We need the wall through which most cables leave an outdoor electrical cabinet; 200 a year.

It closes the open side of a bent steel tray, 3 mm thick. From the middle of the tray's underside, its ends stand 285 mm to each side, and its top flanges run on outward to 317 mm with their upper face at 160 mm. A lid seals against the top, so nothing may stand above 160 mm. Under the floor, 258 mm to each side, a rubber mount 50 mm across comes within 2 mm of the open side.

Cables come through glands at these places (sideways, up). M32: motor (-235, 120) and mains (250, 50). M20: thermistor (-185, 120), earth (-185, 60), controller (-130, 120), CAN (-90, 120) and turret (80, 120). Lock nuts are 36 and 24 mm across flats. Crews will tug on the cables, and water must stay out.

A flat plate of 3 mm S235, laser-cut with all its holes in one pass, matches the tray in thickness and welds to it without burning through.

I make it 606 mm long and 164 mm high. It stands 18 mm beyond each end of the tray and 4 mm below the floor. Tray and plate then meet in an open corner all the way round, where a fillet weld both holds and seals. At the two mounts a 3 mm fillet would reach 1 mm too far and keep the tray from sitting flat, so there its foot on the floor must be ground back to 1.5 mm, over a length of 25 mm. The top edge stops level with the flanges at 160 mm, clear of the lid.

The gland holes are 32.5 and 20.5 mm, half a millimetre over the threads. The closest pair, 40 mm apart, leaves 12 mm between the corners of the lock nuts, enough to fit them one after the other. Plain holes with lock nuts also let a damaged gland be changed, which threads in a 3 mm plate would not stand for long.

The model, in FreeCAD:

```python
"""Cabinet front."""

import FreeCAD as App
import Part
from FreeCAD import Vector


def both(value):
    return (-value, value)


CABINET_Y = 285
CABINET_H = 160
CABINET_T = 3
GLAND_HOLE = 20.5
MAINS_GLAND_HOLE = 32.5
CABINET_GLANDS = {"motor": (1, -235, 120), "mains": (1, 250, 50), "thermistor": (1, -185, 120), "earth": (1, -185, 60), "controller": (1, -130, 120), "CAN": (1, -90, 120),
                  "turret": (1, 80, 120), "stop": (-1, 266, 132), "fans": (-1, -92, 132), "antenna": (-1, 92, 132)}  # one cable each: this wall (1) or the one opposite (-1), then sideways and up
MAINS_GLANDS = ("motor", "mains")


def block(xs, ys, zs, radius):
    """A block, its upright edges rounded."""
    box = Part.makeBox(xs[1] - xs[0], ys[1] - ys[0], zs[1] - zs[0], Vector(xs[0], ys[0], zs[0]))
    upright = [e for e in box.Edges if abs(e.Vertexes[0].Z - e.Vertexes[1].Z) > 1e-6]
    return box.makeFillet(radius, upright)


facing = 1

part = block(both(CABINET_Y + 18), (-4, CABINET_H), (0, CABINET_T), 3)
for name, (wall, x, y) in CABINET_GLANDS.items():
    if wall == facing:
        diameter = MAINS_GLAND_HOLE if name in MAINS_GLANDS else GLAND_HOLE
        part = part.cut(Part.makeCylinder(diameter / 2, CABINET_T, Vector(x, y, 0)))

result = part
Part.show(result)
```
